- Carries a screw-on antenna on the back of a survey drone, so that the antenna's base sits sunk in the fuselage.
- Datum: centre of the plate's outer face, z up.
- Beneath it is a bonded seat, 28 mm square, with its top at z -2. It has a round opening of 17.6 mm and pilot holes for 2.2 mm tapping screws on an 18 mm square.
- Antenna base: up to 13 mm across, and 8 mm sunk.
- Socket: sealed SMA bulkhead type with a 6.35 mm thread, 9.5 mm long above its shoulder. Its nut is 8 mm across flats and 1.6 mm high. The antenna needs at least 5 mm of free thread.
- Sun, rain and knocks on the antenna in handling.
- 100 a year.

This is a flat flange with a cup hanging from it. Milling it would turn most of a block into chips, and 100 a year don't pay for a mould, so it is sintered in nylon, which also leaves the antenna's field alone.

The flange is 28 mm square and 2 mm thick, to match its seat, with four 2.4 mm clearance holes on the 18 mm square. The cup is 14 mm wide and 8 mm deep. The nut takes 1.6 mm of that, so the antenna's base sits at most 6.4 mm deep, and misses the 8 mm asked for. The cup must become 11 mm deep: the thread then ends 11 + 1.5 - 9.5 = 3 mm below the flange's face, and a base that takes 5 mm of it sits 8 mm deep, clear of the nut, whose top lies at 9.4 mm. Its wall and floor are 1.5 mm, which makes it 17 mm outside and leaves 0.3 mm all round in the seat's opening.

The socket comes up through a 6.55 mm hole, with its shoulder under the floor. After the floor and nut, 9.5 - 1.5 - 1.6 = 6.4 mm of thread is left for the antenna, and its end is level with the flange. A knock passes through the cup into four screws and the bonded seat, which spreads it.

The part in CadQuery (millimetres):

```python
"""Antenna plate."""

import cadquery as cq

GLUE = 0.1  # play round the socket's thread
SHEET, PLATE = 1.5, 2  # the cup's wall and floor; the flange
ANTENNA_SIDE, ANTENNA_PITCH, ANTENNA_CUP = 28, 18, 14
ANTENNA_DEPTH = 8
SMA = 6.35


plate = (
    cq.Workplane("XY")
    .rect(ANTENNA_SIDE, ANTENNA_SIDE)
    .extrude(-PLATE)
    .edges("|Z")
    .fillet(2)
    .faces(">Z")
    .workplane(origin=(0, 0, 0))
    .circle(ANTENNA_CUP / 2 + SHEET)
    .extrude(-(ANTENNA_DEPTH + SHEET))
    .faces(">Z")
    .workplane(origin=(0, 0, 0))
    .cboreHole(SMA + 2 * GLUE, ANTENNA_CUP, ANTENNA_DEPTH)
    .rarray(ANTENNA_PITCH, ANTENNA_PITCH, 2, 2)
    .hole(2 * 1.2)
)

result = plate
```
